A cover for the right shin of a powered leg brace. It hides the mechanism, carries the lower shin pad and holds one end of the lower strap.

Datum: the knee's axis at the outer strut's outer face; x forward, y toward the other leg, z down.
- M4 screws, all at x = 0. Outer strut, y = 0: z = 92, 116, 220, 275, 305. Inner plate, y = 173: z = 45, 92, 116. Strap's backing plate, y = 139: z = 275, 305.
- Clear the knee fork to y = -26, down to z = 70.
- Clear a bow at z = 73 to 81, of radius 69 about x = -29, y = 90.5.
- Pad: 50 mm high round z = 280, back radius 58 about the same centre.
- Leave the kneecap free to z = 30.
- The strap pulls with up to 240 N at its inner end. Screws must stay tight for years.
- Rain, sweat, knocks. 20 a year.

At 20 a year a free-form cover is printed, not moulded. PETG is tough and stands sweat. The shell lies on its front in the printer, so the beads run along the shin, the way that knocks bend it. A small flat foot steadies it there.

The wall is 2 mm. The shell is widest at the top, to pass the fork and the bow, and narrows toward the ankle. A round cut of 84 mm radius frees the kneecap down to 32 mm below the axis.

Plastic creeps under a screw. Each hole is therefore 7.3 mm wide with an 11.1 mm recess, for a flanged metal collar that takes the clamping force. The bosses taper into 4.4 mm webs, which lead the load into the wall.

Five ribs, 3.6 mm thick, form the pad's saddle. They also stiffen the shell beside the strap, whose 240 N must cross the front to the strut. That pull is still to be tested.

The part in CadQuery (millimetres):

```python
"""Shin shell right."""

import math
import cadquery as cq

PLAY = 0.1  # end play at each bush flange
FLANGE = 1  # thickness of a bush's flange
PLATE = 4.76
WIDE_STRAP, NARROW_STRAP = 50, 38
BAR_PITCH = {WIDE_STRAP: 30, NARROW_STRAP: 24}
HOOD_IN = 142
ACT_Y = -30
FORK_GAP = 19
STRUT_Y = ACT_Y + FORK_GAP / 2  # its outer face
CALF_Z = -104
ANKLE_STRAP_Z = -290
INNER_PLATE_Y = HOOD_IN + PLATE + FLANGE + PLAY  # the shank plate's face toward the knee
SHELL_WALL = 2
SHELL_ROWS = [(-25, -53, 158, -80, 54, (5, 4), -12), (30, -53, 158, -80, 52, (5, 4), -12), (72, -53, 158, -80, 44, (4.5, 4), -12),
              (112, -43, 158, -80, 40, (3.7, 4), -12), (165, -30, 147, -80, 39, (3.3, 4), -12), (230, -29, 134, -80, 40, (3.2, 4), -12),
              (300, -29, 125, -80, 44, (3.1, 4), -12), (345, -29, 123, -80, 49, (3, 4), -12), (385, -29, 124, -80, 53, (3, 4), -12)]
SHELL_SIDE = [(-22, 70), (39, -31, 5), (80, -25, 60), (150, -29, 60), (218, -29, 60), (262, -20, 60), (335, -20, 30), (372, 2, 20), (368, 36, 30), (335, 70)]
PRINT_FOOT, PRINT_FOOT_D = (-7, 7, 54.2), 6  # the shell lies on it in the printer
KNEECAP_Y, KNEECAP_Z, KNEECAP_R = 94, 52, 84
SHELL_OUT_SCREW, SHELL_IN_SCREW, SHELL_BOSS, SHELL_WEB = (0, -220), (0, -45), 14, 4.4  # the straps' eight screws hold it too
COLLAR_D = 7
COLLAR_L = 2.4
COLLAR_FLANGE = 10.5
COLLAR_FLANGE_T = 1
COLLAR_PLAY = 0.3
SHELL_SEAT, STRAP_PLATE_T = COLLAR_L + COLLAR_FLANGE_T, 2.28  # a plate backs the lower strap's inner end
SADDLE_X, SADDLE_Y, SADDLE_R, SADDLE_HALF, SADDLE_Z = -29, 70, 58, 42, -280
SADDLE_RIBS, SADDLE_RIB_T, SADDLE_PITCH = 5, 3.6, 12
ANKLE_STRAP_Y = 116  # the lower strap's inner end


def polar(r, degrees):
    return r * math.cos(math.radians(degrees)), r * math.sin(math.radians(degrees))


def side(y):
    """The plane at y whose normal points away from the wearer; its axes are x and z."""
    return cq.Workplane("XZ", origin=(0, y, 0))


def outline(corners):
    """A polygon of corners (x, y) or (x, y, radius)."""
    sketch = cq.Sketch().polygon([c[:2] for c in corners + corners[:1]])
    for x, y, *radius in corners:
        if radius:
            sketch = sketch.reset().vertices(cq.selectors.NearestToPointSelector((x, y, 0))).fillet(radius[0])
    return sketch.reset()


def across_bar(width):
    """Where a bar's two screws lie across a strap of that width."""
    return [s * BAR_PITCH[width] / 2 for s in (-1, 1)]


def section(x, y0, y1, z0, z1, n, mid):
    """The outline across x: y0 to y1 wide at height mid, z0 to z1 high; n (above, below) is 2 for an ellipse, 6 for nearly square."""
    y, half, edges = (y0 + y1) / 2, (y1 - y0) / 2, []
    for high, power in zip((z1 - mid, z0 - mid), n):
        turns = [k * math.pi / 400 for k in range(401)]
        rise = [abs(math.sin(t)) ** (2 / power) if 0 < k < 400 else 0 for k, t in enumerate(turns)]
        fine = [cq.Vector(x, y + half * math.copysign(abs(math.cos(t)) ** (2 / power), math.cos(t)), mid + high * r) for t, r in zip(turns, rise)]
        run = [0]
        for a, b in zip(fine, fine[1:]):
            run.append(run[-1] + (b - a).Length)
        points = [fine[0]]
        for k in range(1, 12):
            s = run[-1] * k / 12
            i = max(j for j, length in enumerate(run) if length <= s)
            points.append(fine[i] + (fine[i + 1] - fine[i]) * ((s - run[i]) / (run[i + 1] - run[i])))
        points.append(fine[-1])
        ways = [cq.Vector(0, 0, way * high).normalized() * (run[-1] / 12) for way in (1, -1)]
        edges.append(cq.Edge.makeSpline(points, tangents=ways, parameters=list(range(13)), scale=False))
    return cq.Wire.assembleEdges(edges)


def even(rows):
    """Rows at even steps, on curves that pass through the given ones without overshoot."""
    flat = [(*r[:5], *r[5], r[6]) for r in rows]
    steps = [math.hypot(b[0] - a[0], max(abs(v - u) for u, v in zip(a[1:5], b[1:5]))) for a, b in zip(flat, flat[1:])]
    rates = [[(v - u) / h for u, v in zip(a, b)] for a, b, h in zip(flat, flat[1:], steps)]
    slopes = [rates[0], *([2 * p * q / (p + q) if p * q > 0 else 0 for p, q in zip(a, b)] for a, b in zip(rates, rates[1:])), rates[-1]]
    out, count = [], min(max(round(sum(steps) / 15), 20), 40)
    for i in range(count):
        s, k = i * sum(steps) / (count - 1), 0
        while k < len(steps) - 1 and s > steps[k]:
            s, k = s - steps[k], k + 1
        t, h = s / steps[k], steps[k]
        r = [(1 + 2 * t) * (1 - t) ** 2 * a + t * (1 - t) ** 2 * h * p + t * t * (3 - 2 * t) * b + t * t * (t - 1) * h * q
             for a, b, p, q in zip(flat[k], flat[k + 1], slopes[k], slopes[k + 1])]
        out.append((*r[:5], (r[5], r[6]), r[7]))
    return out


def body(rows, wall=0.0):
    """A smooth solid through rows (x, y0, y1, z0, z1, n, mid), or with wall the room inside it, which runs out past both ends."""
    near = [(rows[max(k - 1, 0)], rows[min(k + 1, len(rows) - 1)]) for k in range(len(rows))]
    rows = [(r[0], *(r[i] + wall * math.hypot(1, (b[i] - a[i]) / (b[0] - a[0])) * (1 if i % 2 else -1) for i in range(1, 5)), *r[5:]) for r, (a, b) in zip(rows, near)]
    if wall:
        rows[0] = (rows[0][0] - 1, *rows[0][1:])
        rows[-1] = (rows[-1][0] + 1, *rows[-1][1:])
    return cq.Workplane(obj=cq.Solid.makeLoft([section(*r) for r in even(rows)]))


CALF_SCREWS, ANKLE_STRAP_SCREWS = [[(0, z + across) for across in across_bar(width)] for z, width in ((CALF_Z, NARROW_STRAP), (ANKLE_STRAP_Z, WIDE_STRAP))]


def shin_pad_rib(x, inner, outer, half):
    """A rib centred on x: a sector of a ring, half degrees to each side of straight forward."""
    plane = cq.Plane(origin=(x + SADDLE_RIB_T / 2, SADDLE_Y, SADDLE_X), xDir=(0, 0, 1), normal=(-1, 0, 0))
    return (
        cq.Workplane(plane)
        .moveTo(*polar(inner, half))
        .threePointArc((inner, 0), polar(inner, -half))
        .lineTo(*polar(outer, -half))
        .threePointArc((outer, 0), polar(outer, half))
        .close()
        .extrude(SADDLE_RIB_T)
    )


def shell_boss(y, way):
    """A boss at x = 0 that tapers to a web, which runs forward into the wall."""
    r, web = SHELL_BOSS / 2, SHELL_WEB / 2
    lean = math.asin((r - web / 2) / SHELL_BOSS)
    flank_x, flank_z = r * math.cos(lean), r * math.sin(lean)
    root = (r - web * math.cos(lean)) / math.sin(lean)  # where the taper meets the web
    return (
        side(y)
        .moveTo(-flank_x, flank_z)
        .threePointArc((0, -r), (flank_x, flank_z))
        .lineTo(web, root)
        .lineTo(web, SADDLE_R)
        .lineTo(-web, SADDLE_R)
        .lineTo(-web, root)
        .close()
        .extrude(-30 * way)
    )


SHELL_SEATS = [(STRUT_Y, [SHELL_OUT_SCREW, *CALF_SCREWS, *ANKLE_STRAP_SCREWS], -1), (INNER_PLATE_Y + PLATE, [SHELL_IN_SCREW, *CALF_SCREWS], 1), (ANKLE_STRAP_Y + STRAP_PLATE_T, ANKLE_STRAP_SCREWS, 1)]


def make_shin_shell_right():
    """Covers the front of the shin, the bow and the root of the fork, and carries the lower pad. x runs from the knee to the ankle, and z forward; the strut's outer face, the brief's y = 0, lies at y = -20.5 here."""
    within = body(SHELL_ROWS, SHELL_WALL / 2)

    # saddle ribs for the pad, and bosses for the screws
    rib = shin_pad_rib(-SADDLE_Z - SADDLE_RIBS // 2 * SADDLE_PITCH, SADDLE_R, SADDLE_R + 50, SADDLE_HALF)
    inside = rib
    for k in range(1, SADDLE_RIBS):
        inside = inside.union(rib.translate((k * SADDLE_PITCH, 0, 0)))
    for y, screws, way in SHELL_SEATS:
        boss = shell_boss(y, way)
        for _, z in screws:
            inside = inside.union(boss.translate((-z, 0, 0)))
    inside = inside.intersect(within)

    shell = (
        body(SHELL_ROWS)
        .cut(body(SHELL_ROWS, SHELL_WALL))
        .intersect(side(200).placeSketch(outline(SHELL_SIDE)).extrude(400))
        .cut(cq.Workplane(origin=(-KNEECAP_Z, KNEECAP_Y, 0)).circle(KNEECAP_R).extrude(100))
        .union(inside)
        .union(cq.Workplane(origin=PRINT_FOOT).circle(PRINT_FOOT_D / 2).extrude(-SHELL_WALL))
    )
    for y, screws, way in SHELL_SEATS:
        places = [(-z, 0) for _, z in screws]
        seat_y = y + way * (SHELL_SEAT - COLLAR_FLANGE_T)
        shell = shell.cut(side(seat_y).pushPoints(places).circle(COLLAR_FLANGE / 2 + COLLAR_PLAY).extrude(-30 * way))
        shell = shell.cut(side(seat_y).pushPoints(places).circle((COLLAR_D + COLLAR_PLAY) / 2).extrude(2 * SHELL_SEAT * way))
    return shell


result = make_shin_shell_right()
```
